Inside a welding torch a live brass socket sits in a metal body that people touch. This part keeps them apart. Distances run forward from the body's rear edge.

The body's bore is 20 mm as far as 74 mm, then 22 mm to its front end at 100 mm. The socket is 15.9 mm across from −6 to 77 mm, then 17.8 mm to 80 mm. The torch neck's own insulation begins at 83 mm. Socket, insulator and body go together from the front and are bonded with epoxy.

The hose may drag the socket backward with 200 N, and the bond alone should not have to hold that. The socket carries 200 A at 60 % duty; assume that it reaches 100 °C. Welding voltage stays below 115 V, but metal dust settles at the open ends, so a bare 2 mm edge is not enough. We need 300 a year.

Only about 2 mm of wall is available, at 100 °C and under load. Phenolic laminate insulates, keeps its shape at that heat and turns cleanly from rod; a moulding tool would not pay at 300 a year.

Two steps take the hose's pull. The socket's collar rests on a shoulder inside the sleeve, and the sleeve's own collar rests on the step in the body's bore. With 200 N the smaller contact, between 16 and 17.8 mm, sees about 4 MPa. The epoxy fills the 0.1 mm of play, and holds the socket when the neck is pulled out or the hose is screwed in.

The sleeve is 87.5 mm long, more than the bore strictly asks. It stands 5 mm out of the body at the rear and 2.5 mm past the socket in front, so dust has to bridge those lengths as well as the wall. It stops 0.5 mm before the neck's insulation.

The model, in build123d:

```python
"""Socket insulator. z runs forward along the torch, and the body's rear edge is at z = -58."""

import math
from collections import namedtuple
from build123d import *

Pocket = namedtuple("Pocket", "way level depth corners")  # corners: (u, v, radius)
Round = namedtuple("Round", "outside inside edge", defaults=((), 0.5))  # (diameter, level) rising; edge: chamfer
WAYS = {"+X": (1, 0, 0), "-X": (-1, 0, 0), "+Y": (0, 1, 0), "-Y": (0, -1, 0), "+Z": (0, 0, 1), "-Z": (0, 0, -1)}
PITCH = {3: 0.5, 4: 0.7, 5: 0.8, 6: 1, 8: 1.25, 10: 1.5, 12: 1.75, 16: 2}
FINE_PITCH = 0.5


def steps(start, *lands):
    """A stepped profile from (diameter, level at which it ends)."""
    levels = [start, *(end for _, end in lands)]
    return [point for (d, end), begin in zip(lands, levels) for point in ((d, begin), (d, end))]


LEAD_IN = 0.6
JACKET_D = 22
SOCKET_REAR = -64
SOCKET_INSULATOR = Round(steps(SOCKET_REAR + 1, (20 - 0.1, 16), (JACKET_D - 0.1, 24.5)), steps(SOCKET_REAR + 1, (16, 19), (18, 24.5)), 0.4)
WORLD = Location()


def spot(way, level, u=0, v=0):
    return Vector({"X": (level, u, v), "Y": (u, level, v), "Z": (u, v, level)}[way[1]])


def on(way, level=0, at=(0, 0), x=None):
    """The place on a face, with z out of it."""
    return Plane(spot(way, level, *at), x_dir=WAYS[x or ("+Y" if way[1] == "X" else "+X")], z_dir=WAYS[way]).location


def arcs(corners):
    """Start, middle, end and radius of each rounded corner of a polygon."""
    points, found = [Vector(c[0], c[1]) for c in corners], []
    for k, (p, corner) in enumerate(zip(points, corners)):
        r = corner[2] if len(corner) > 2 else 0
        if not r:
            found.append((p, p, p, 0))
            continue
        a, b = (points[k - 1] - p).normalized(), (points[(k + 1) % len(points)] - p).normalized()
        half = math.acos(a.dot(b)) / 2
        found.append((p + a * r / math.tan(half), p + (a + b).normalized() * (r / math.sin(half) - r), p + b * r / math.tan(half), r))
    return found


def outline(way, level, corners):
    """The sketch of a polygon with rounded corners, facing that way."""
    bends = [[spot(way, level, p.X, p.Y) for p in bend[:3]] for bend in arcs(corners)]
    edges = []
    for (a, middle, b), following in zip(bends, bends[1:] + bends[:1]):
        if (a - b).length > 1e-6:
            edges.append(Edge.make_three_point_arc(a, middle, b))
        edges.append(Edge.make_line(b, following[0]))
    face = Face(Wire(edges))
    return face if face.normal_at().dot(Vector(WAYS[way])) > 0 else -face


def disc(way, level, d, at=(0, 0)):
    return Face(Wire.make_circle(d / 2, Plane(on(way, level, at))))


def spun(profile):
    """The solid of a closed (diameter, level) profile about z."""
    return Solid.revolve(outline("-Y", 0, [(d / 2, *rest) for d, *rest in profile]), 360, Axis.Z)


def filled(profile):
    return spun([(0, profile[0][1]), *profile, (0, profile[-1][1])])


def chamfered(piece):
    """Outside and inside of a turned piece, with its square outer edges broken."""
    sides = []
    for side, sign in ((piece.outside, 1), (piece.inside, -1)):
        ends = [(side[0][0] - sign * 9, side[0][1]), *side, (side[-1][0] - sign * 9, side[-1][1])] if side else []
        points = []
        for before, (d, z), after in zip(ends, ends[1:], ends[2:]):
            if d and before[1] == z and after[0] == d and sign * (d - before[0]) > 6 * piece.edge:
                points += [(d - 2 * sign * piece.edge, z), (d, z + piece.edge)]
            elif d and after[1] == z and before[0] == d and sign * (d - after[0]) > 6 * piece.edge:
                points += [(d, z - piece.edge), (d - 2 * sign * piece.edge, z)]
            else:
                points.append((d, z))
        sides.append(points)
    return sides


def half_section(piece):
    outside, inside = chamfered(piece)
    inside = inside or [(0, outside[0][1]), (0, outside[-1][1])]
    return outline("-Y", 0, [(d / 2, z) for d, z in outside + inside[::-1]])


def drilled(row):
    """Diameter and depth of the drill that goes before tap or reamer, and the depth of the finished size."""
    if row.kind in ("tap", "tap through", "port"):
        core = {8: 6.8, 12: 10.2}.get(row.d, row.d - PITCH[row.d])
        if row.kind == "port":
            return core, row.depth, (row.head[1] if row.head else 0) + (11 if row.d == 8 else 2 * row.d)
        return core, row.depth + 2 * PITCH[row.d] * (row.kind == "tap"), row.depth
    if row.kind == "fine":
        return row.d - FINE_PITCH, row.depth + 3 * FINE_PITCH, row.depth
    return round(row.d) - (0.15 if row.d < 13 else 0.25) if row.kind == "ream" else row.d, row.depth, row.depth


def hole_form(row):
    core, bottom, sized = drilled(row)
    if row.kind == "cone":
        return spun([(0, 0), (row.d, 0), (0, -row.depth)])
    if row.kind == "sunk":
        profile = [(row.head[0], 0), (row.d, -row.head[1])]
    elif row.head:
        profile = [(row.head[0], 0), (row.head[0], -row.head[1]), (row.d, -row.head[1])]
    else:
        profile = [(row.d + 2 * LEAD_IN, 0), (row.d, -LEAD_IN)] if row.kind == "seat" else [(row.d, 0)]
    if bottom > sized:
        return spun([(0, 0), *profile, (row.d, -sized), (core, -sized), (core, -bottom), (0, -bottom - core / 2 * math.tan(math.radians(20)))])
    return filled([*profile, (row.d, -sized)])


def machine(cuts, frame=WORLD):
    """Cuts the pockets, seats and holes of a table from the piece that is being built."""
    for row in cuts.values():
        if isinstance(row, Pocket):
            extrude(frame * outline(row.way, row.level, row.corners), -row.depth, mode=Mode.SUBTRACT)
        else:
            form = hole_form(row)
            add([frame * on(row.way, row.level, at) * form for at in row.spots], mode=Mode.SUBTRACT)


piece = SOCKET_INSULATOR
cuts = {}
grooves = ()

with BuildPart() as turned:
    revolve(half_section(piece), Axis.Z)
    for groove in grooves:
        extrude(disc("+Z", groove.start, groove.d), groove.end - groove.start, mode=Mode.SUBTRACT)
    machine(cuts)

result = turned.part
```
